- Seals the battery bay at a mower's tail, against rain and a garden hose.
- Datum: the middle of the bay's opening, mm.
- Opening: 102 wide, 46 high, corners of 2.5 radius, with a flat land 2.7 wide all round.
- The cover has a flat face opposite the land. Four screw bosses at (±60, ±14), 8.6 across, stop it 1.5 from the land.
- The battery slides out through the opening, so nothing may stand into it.
- The cover comes off for each battery change, and the seal should come away with it.
- The cover is thin plastic between its screws, so the seal must be soft.
- Yearly need: 20,000.

The screws stand only at the two ends, 120 mm apart, so the long sides of the cover get no direct clamping. The seal must press lightly and still close the gap if the cover bows.

Soft closed-cell foam of 2.4 mm does that: it is squeezed to 1.5 mm, or by 37.5%. Open cells would let water through. If the cover bows out by half a millimetre, the foam is still pressed.

The inner edge follows the opening exactly and leaves the battery's way free. The frame is 3.2 mm wide, half a millimetre more than the land, so a cover set half a millimetre off still seals on at least 2.2 mm of it. Outside, it passes the bosses with 1.5 mm to spare.

It is die cut as one frame from self-adhesive sheet, so there is no joint to leak. The adhesive side goes on the cover, which takes the seal with it.

The model, in CadQuery:

```python
"""Hatch gasket. X runs across, Y up, Z from the land to the cover; the middle of the bay's opening is at (0, 86)."""

import cadquery as cq

BAY_HALF = 51
BAY_Z = (63, 109)
HATCH_GASKET_T = 2.4


def bay_plan(outset=0):
    """The bay's opening with rounded corners, set out by outset, as a gasket-thick block."""
    return (
        cq.Workplane("XY")
        .center(0, sum(BAY_Z) / 2)
        .rect(2 * (BAY_HALF + outset), BAY_Z[1] - BAY_Z[0] + 2 * outset)
        .extrude(HATCH_GASKET_T)
        .edges("|Z")
        .fillet(2.5 + outset)
    )


result = bay_plan(3.2).cut(bay_plan())
```
